Oil hoses have to pass through the wall of a sealed steel hull that works 10 m under water. This part is the passage, with a fitting on each side.

- Walls: mild steel, 20 mm thick at two places and 5 mm at three. One part must suit both.
- Hole in the wall: 32.3 mm.
- Fittings: G1/2 male studs, 11 mm long, one from outside and one from inside. Each seals on the face round its thread.
- Oil at up to 160 bar.
- No water may pass between the part and the wall.
- The outer fitting must seat at least 8 mm clear of the wall.
- Quantity: 300 a year.

Watertight in a mild steel wall means a weld all round, so the part is S235, turned and tapped from bar. The body is 32 mm across and drops into the 32.3 mm hole. A 37 mm collar, 10 mm high, stops it against the outside and holds the fitting clear of the wall.

Behind the collar the body is 26 mm long. It reaches 6 mm through the 20 mm wall, enough for a weld inside, and the same length serves the thin wall. G1/2 runs through all 36 mm, so two 11 mm studs leave 14 mm between them.

With 160 bar inside the thread's 21 mm, the 32 mm body sees 16 × (16² + 10.5²) / (16² − 10.5²) = 40 MPa, which is low for this steel.

The model, in build123d:

```python
"""Large socket."""

import functools
import math
from itertools import pairwise
from build123d import *

def tan(a):
    return math.tan(math.radians(a))


G12 = 20.96
G14 = 13.16
SOCKETS = {G12: (32, 37, 36), G14: (24, 29, 32)}  # body, collar, length
SOCKET_OUT = 10


def outline(*corners):
    """A polygon; a corner's third number is its radius."""
    if sum(a[0] * b[1] - a[1] * b[0] for a, b in pairwise([*corners, corners[0]])) < 0:
        corners = corners[::-1]
    with BuildSketch() as shape:
        Polygon(*[c[:2] for c in corners], align=None)
        for x, y, *radius in corners:
            if radius:
                fillet(shape.vertices().sort_by_distance((x, y, 0))[0], radius[0])
    return shape.sketch


def turned(outside, bore=()):
    """The half section of a round piece along z, from (diameter, z) points that rise along its outside and its bore."""
    inside = [(d / 2, z) for d, z in reversed(bore)] or [(0, outside[-1][1]), (0, outside[0][1])]
    return Plane.XZ * outline(*[(d / 2, z) for d, z in outside], *inside)


def steps(start, *lengths, ends=0.5, slope=45):
    """(diameter, z) points of a stepped outside from (diameter, z where it ends); a taper's third number is the diameter it starts with. A negative end chamfer opens a bore."""
    points, z = [], start
    for d, to, *taper in lengths:
        points += [(taper[0] if taper else d, z), (d, to)]
        z = to
    first, last, edge = lengths[0][0], lengths[-1][0], round(2 * ends * tan(slope), 2)
    return [(first - edge, start), (first, start + abs(ends)), *dict.fromkeys(points[1:-1]), (last, z - abs(ends)), (last - edge, z)]


def socket_lines(thread):
    body, collar, length = SOCKETS[thread]
    return steps(SOCKET_OUT - length, (body, 0), (collar, SOCKET_OUT), ends=1), [(thread, SOCKET_OUT - length), (thread, SOCKET_OUT)]


@functools.cache
def make_large_socket():
    with BuildPart() as socket:
        revolve(turned(*socket_lines(G12)), Axis.Z)
    return socket.part


result = make_large_socket()
```
